This plate carries a hydraulic motor on the inside of a dredging head's 6 mm side cheek. It slides to set a drive chain. Datum: the motor's axis at nominal position, y along the chain, away from the driven shaft.

- Motor: SAE A flange, spigot 82.55 x 6.35 mm, two M12 screws 106.4 apart across the chain.
- A 52 mm rotating sprocket hub passes through.
- Travel: -2 to +6 mm in y. The cheek's opening is 56 wide and spans y = -30 to +34. Its clamping slots for M10 screws are at x = ±84, y = ±26.
- Outside the cheek a chain case covers x = ±72 and stays shut during adjustment.
- Peak chain pull is 3.7 kN toward the driven shaft.
- An 82 x 2.5 O-ring on each face keeps out water at 10 m depth, at every setting.
- 40 a year.

Both faces have to seal and both sets of screws need thread, so this is a thick plate: 16 mm stainless 304, 192 x 104. The outline and bore are laser cut, the seats milled, and the screw holes drilled and tapped.

On the motor side, an 82.6 mm recess 7 mm deep takes the spigot. Its mouth opens to 86.6 mm for 3.4 mm, which squeezes the O-ring by a fifth, and a 20 degree lead-in keeps the ring from being cut.

The cheek side has a face groove 2 mm deep on an 84.5 mm circle. At either end of travel the cheek's opening reaches 36 mm from the pad's centre; the groove starts at 40.5, so the ring always lies on metal.

The bore is 56 mm, 2 mm clear of the hub all round. Four M10 threads match the slots. At about 18 kN each and a friction of 0.15 they hold 10.8 kN against the chain's 3.7.

The part in CadQuery (millimetres):

```python
"""Motor pad. Carries the auger's motor, and slides on the cheek to set the chain; an O-ring seals each of its faces."""

import math
import cadquery as cq

PILOT_D = 82.55
MOTOR_BOLTS = 106.4
PILOT_RING = (82, 2.5)
PILOT_RING_SEAT = (86.6, 3.4)
RING_LEAD_ANGLE = 20
PILOT_LEAD = 1.4
RING_LEAD_SLOPE = math.tan(math.radians(RING_LEAD_ANGLE))
AUGER_PINION_HUB_D = 52
PINION_HUB_ROOM = AUGER_PINION_HUB_D + 4
MOTOR_PAD, MOTOR_PAD_T, PAD_RECESS, PAD_GROOVE = (192, 104), 16, 7, (3.4, 2)
PAD_SCREWS = [(x, y) for x in (-84, 84) for y in (-26, 26)]  # beside the case, which stays shut while the chain is set
MOTOR_SCREWS = [(MOTOR_BOLTS / 2, 0), (-MOTOR_BOLTS / 2, 0)]


def ring_lead_in(d, length, z):
    """The cone that eases an O-ring into a bore, below a face at height z."""
    return cq.Workplane(obj=cq.Solid.makeCone(d / 2, d / 2 + length * RING_LEAD_SLOPE, length, pnt=cq.Vector(0, 0, z - length)))


def motor_pad_blank():
    return (
        cq.Workplane("XY")
        .rect(*MOTOR_PAD)
        .extrude(MOTOR_PAD_T)
        .edges("|Z")
        .fillet(10)
        .faces(">Z")
        .workplane(origin=(0, 0, MOTOR_PAD_T))
        .pushPoints(MOTOR_SCREWS)
        .hole(12)
        .faces(">Z")
        .workplane(origin=(0, 0, MOTOR_PAD_T))
        .pushPoints(PAD_SCREWS)
        .hole(10)
    )


(wide, deep), ring_d = PAD_GROOVE, sum(PILOT_RING)
groove = cq.Workplane("XY").circle((ring_d + wide) / 2).circle((ring_d - wide) / 2).extrude(deep)

pad = (
    motor_pad_blank()
    .faces(">Z")
    .workplane(origin=(0, 0, MOTOR_PAD_T))
    .cboreHole(PINION_HUB_ROOM, PILOT_D + 0.05, PAD_RECESS)
    .faces(">Z")
    .workplane(origin=(0, 0, MOTOR_PAD_T))
    .circle(PILOT_RING_SEAT[0] / 2)
    .cutBlind(-PILOT_RING_SEAT[1])
    .cut(ring_lead_in(PILOT_RING_SEAT[0], PILOT_LEAD, MOTOR_PAD_T))
    .cut(groove)
)

result = pad
```
